This is the lower, see-through half of a folding door on a benchtop robot. It hangs from the upper half by two hinges and is lifted by a bar handle. Datum: middle of the fold line, on the leaf's inner face; X right, Z up.

1. Close the front from the fold down past the deck's top at Z −315. The upper half begins at Z 0.5.
2. Guide tracks stand at X ±249.96, and the heads of their screws reach in to X ±248.3; don't touch them. The guides let the leaf shift 0.5 mm sideways.
3. Hinge bosses, 6 mm across and 5.5 mm long, pass through at X ±209 and ±225, Z −16. Plates clamp the leaf there from both sides.
4. The handle's two M4 screws pass at X ±182, Z −312. They carry 60 N upward together, from a bar whose axis is 43 mm in front of the inner face.
5. A guide block is bonded to the inner face at each side, X 228.5 to 241.5, Z −282 to −232.
6. It is lifted by hand, so weight counts. Wiped with mild detergent, 15 to 35 °C.
7. 200 a year.

The leaf must be clear, flat and light, and at 200 a year it needs no tool: I laser-cut it from 6 mm extruded acrylic sheet. It weighs 1.1 kg.

The thickness follows from the hinge bosses. They are 5.5 mm long, so the plates close on 6 mm of acrylic and grip it before the bosses bottom. The sheet must be extruded: that is at least 5.7 mm thick, while cast sheet may be as thin as 5 mm and would sit loose.

It is 495 mm wide, which leaves 2.5 mm to the track on each side, but only 0.8 mm to the heads of its screws, and 0.3 mm when the leaf has shifted sideways. It must not be made wider. It runs from 0.5 mm below the fold to Z −322, so it laps 7 mm past the deck's top and has a 1 mm gap to the upper half.

The boss holes are 6.5 mm, 0.25 mm clear all round, so that neither hinge spacing nor heat loads their edges. The handle holes are 4.5 mm, 10 mm above the bottom edge, and even one alone would take the 60 N at a bearing pressure of 2.5 MPa. Bending is harder on the leaf: the bar pulls 40 mm ahead of the sheet's middle, which makes 2400 N mm. Counting only 20 mm of width at each hole, less the hole, that is 13 MPa with both screws and 26 MPa with one, against the 70 MPa or so at which acrylic breaks. The four outer corners are rounded 2 mm. The faces stay plain where the guide blocks are bonded.

CAD program (CadQuery, mm):

```python
"""Lower leaf."""

import cadquery as cq

SIDES = (-1, 1)
CLEAR = {2.5: 2.9, 3: 3.4, 4: 4.5, 8: 9}
DOOR_W = 495
DOOR_T = 6
DOOR_Z = 128
FOLD_Z = 450
DOOR_GAP = 0.5
HINGE_X = 217
HINGE_HOLE = (16, 8)
HANDLE_Z = 138
STALK_X = 182

HINGE_HOLES = [(s * HINGE_X + t * HINGE_HOLE[1], -HINGE_HOLE[0]) for s in SIDES for t in SIDES]
STALKS = [(s * STALK_X, HANDLE_Z - FOLD_Z) for s in SIDES]


def drill(places, d, depth):
    return cq.Workplane("XZ").pushPoints(places).circle(d / 2).extrude(depth)


bottom, top = DOOR_Z - FOLD_Z, -DOOR_GAP

result = (
    cq.Workplane("XZ")
    .center(0, (bottom + top) / 2)
    .rect(DOOR_W, top - bottom)
    .extrude(DOOR_T)
    .edges("|Y")
    .fillet(2)
    .cut(drill(HINGE_HOLES, 6.5, DOOR_T))
    .cut(drill(STALKS, CLEAR[4], DOOR_T))
)
```
